- A robot's face: a dark window that hides a circuit board until its blue lamps light up as two eyes.
- It lies in a heart-shaped recess in the front of a moulded nylon head. Corners, in mm from the centre plane and above the floor, with radii: (0, 1425) r120, (±73, 1439) r21, (±70, 1391) r55, (±36, 1351) r100, (0, 1329) r32. The recess is 0.2 mm larger all round.
- The recess is 2.2 mm deep. A ledge behind it reaches 8 mm inside that outline.
- The head is rounded both ways here, and the window must follow its surface. The head's surface is given in the program, as head_skin.
- The lamps are 20 to 35 mm behind.
- It must come out undamaged to change the board.
- Wiped daily. 200 a year.

The window has to be clear enough for the lamps and dark enough to hide the board. Acrylic with a neutral grey tint does both; a red or amber tint would stop the blue light. The part is specified in a dark red tint, which must change to grey. Its hard surface stands wiping with mild soap and water, but alcohol can craze it.

Because the head curves both ways, a flat cut-out would stand proud at its edges. I form a 2.5 mm sheet over a mould that lies 2 mm inside the head's surface, where it thins to about 2 mm, and rout the heart out of it. In a recess 2.2 mm deep that leaves 0.2 mm for adhesive and a flush face. Formed over the head's full size, the sheet would stand about 1 mm proud at its sides.

The outline is trimmed 0.8 mm inside the nominal heart, so there is a gap of 1 mm all round. A rotomoulded recess isn't precise, and the gap takes up the difference. It also lets a wire in to cut the silicone bead that holds the visor, so no screw holes are needed. The rim still rests on about 7 mm of ledge.

CAD program (FreeCAD, mm):

```python
"""Visor."""

import math

import FreeCAD as App
import Part
from FreeCAD import Vector

VISOR_WALL = 2
NECK_Y = 22
NECK_R = 36
HEAD = [*[(z, NECK_R, NECK_Y - NECK_R, NECK_Y + NECK_R, 2, 0) for z in (1240, 1292)],
        (1303, 38, -26, 64, 2, 0.06), (1316, 45, -45, 74, 2, 0.14), (1345, 63, -56, 94, 2, 0.12), (1380, 78, -63, 110, 2.1, 0.04)]
CROWN = (1410, 83, -66, 116, 2.1, 0)  # the head's widest row
HEIGHT = 1500
VISOR = [(0, 1425, 120), (73, 1439, 21), (70, 1391, 55), (36, 1351, 100), (0, 1329, 32)]
VISOR_PLAY = 0.8


def even(rows, count, sizes=4):
    """Rows at even steps, on curves that pass through the given ones and never overshoot them."""
    steps = [math.dist(a[:sizes], b[:sizes]) for a, b in zip(rows, rows[1:])]
    rates = [[(v - u) / h for u, v in zip(a, b)] for a, b, h in zip(rows, rows[1:], steps)]
    slopes = [rates[0], *([2 * p * q / (p + q) if p * q > 0 else 0 for p, q in zip(a, b)] for a, b in zip(rates, rates[1:])), rates[-1]]
    out = []
    for i in range(count):
        s, k = i * sum(steps) / (count - 1), 0
        while k < len(steps) - 1 and s > steps[k]:
            s, k = s - steps[k], k + 1
        t, h = s / steps[k], steps[k]
        out.append([(1 + 2 * t) * (1 - t) ** 2 * a + t * (1 - t) ** 2 * h * p + t * t * (3 - 2 * t) * b + t * t * (t - 1) * h * q
                    for a, b, p, q in zip(rows[k], rows[k + 1], slopes[k], slopes[k + 1])])
    return out


def spaced(fine, count):
    """count + 1 points at even steps along a fine line of points."""
    run = [0]
    for a, b in zip(fine, fine[1:]):
        run.append(run[-1] + math.dist(a, b))
    out, i = [], 0
    for k in range(count + 1):
        s = run[-1] * k / count
        while i < len(run) - 2 and run[i + 1] <= s:
            i += 1
        out.append([a + (b - a) * (s - run[i]) / (run[i + 1] - run[i]) for a, b in zip(fine[i], fine[i + 1])])
    return out


def ring(z, half, front, back, full, taper, count=36):
    """A level section, from the middle of the back round by the left."""
    fine = []
    for k in range(721):
        c, s = math.cos(k * math.pi / 360), math.sin(k * math.pi / 360)
        n = full if c < 0 else 2 + (full - 2) / 4
        r = (abs(c) ** n + abs(s) ** n) ** (-1 / n)
        fine.append((half * r * s * (1 - taper * (r * c) ** 2 * (c < 0)), (front + back) / 2 + (back - front) / 2 * r * c))
    return [Vector(x, y, z) for x, y in spaced(fine, count)[:-1]]


def inward(grid, wall):
    """The sections moved into the body by a wall; the end sections stay flat."""
    if not wall:
        return grid
    last, n, out = len(grid) - 1, len(grid[0]), []
    for i, row in enumerate(grid):
        middle, moved = sum(row, Vector()) * (1 / n), []
        for j, p in enumerate(row):
            across = row[(j + 1) % n] - row[j - 1]
            normal = across.cross(grid[min(i + 1, last)][j] - grid[max(i - 1, 0)][j]).normalize()
            moved.append(p + normal * (math.copysign(1, normal.dot(middle - p)) * wall))
        if i in (0, last):
            axis = (row[n // 3] - row[0]).cross(row[2 * n // 3] - row[0]).normalize()
            level = sum(p.dot(axis) for p in moved) / n
            moved = [p + axis * (level - p.dot(axis)) for p in moved]
        out.append(moved)
    return out


def whole_body(grid, wall=0):
    """A smooth solid through closed sections."""
    wires = []
    for r in inward(grid, wall):
        curve = Part.BSplineCurve()
        curve.interpolate(Points=r, PeriodicFlag=True, Parameters=[float(k) for k in range(len(r) + 1)])
        wires.append(Part.Wire([curve.toShape()]))
    return Part.makeLoft(wires, True, False, False, 8)


DOME = (0.2, 0.4, 0.6, 0.75, 0.87, 0.95, 0.995)  # steps along a rounded end


def head_skin(wall=0):
    z, half, front, back, full, _ = CROWN
    y, crown = (front + back) / 2, []
    for t in (*DOME[:-1], 0.985, 0.999):
        f = math.sqrt(1 - t * t)
        crown.append((z + (HEIGHT - z) * t / 0.999, half * f, y + (front - y) * f, y + (back - y) * f, 2 + (full - 2) * f, 0))
    return whole_body([ring(*r, count=28) for r in even([*HEAD, CROWN, *crown], 52)], wall)


def rounded(corners):
    """A flat outline through corners (x, z, radius), seen from the front."""
    points = [Vector(x, 0, z) for x, z, r in corners]
    arcs = []
    for i, (x, z, r) in enumerate(corners):
        p = points[i]
        a = (points[i - 1] - p).normalize()
        b = (points[(i + 1) % len(points)] - p).normalize()
        half = a.getAngle(b) / 2
        run = r / math.tan(half)
        middle = p + (a + b).normalize() * (r / math.sin(half) - r)
        arcs.append((p + a * run, middle, p + b * run))
    edges = []
    for i, (start, middle, end) in enumerate(arcs):
        edges.append(Part.LineSegment(arcs[i - 1][2], start).toShape())
        edges.append(Part.Arc(start, middle, end).toShape())
    return Part.Face(Part.Wire(edges))


def both_halves(corners):
    """The corners of a left half, followed by their mirror images."""
    return [*corners, *[(-x, y, r) for x, y, r in corners[::-1] if x]]


def visor_outline(grow=0):
    face = rounded(both_halves(VISOR))
    return face.makeOffset2D(grow) if grow else face


def prism(outline, start, end):
    """An outline drawn on the XZ plane, from start to end toward the front."""
    return outline.translated(Vector(0, -start, 0)).extrude(Vector(0, start - end, 0))


visor = prism(visor_outline(-VISOR_PLAY), -10, 120)
visor = visor.common(head_skin())
visor = visor.cut(head_skin(VISOR_WALL))

result = visor
Part.show(result)
```
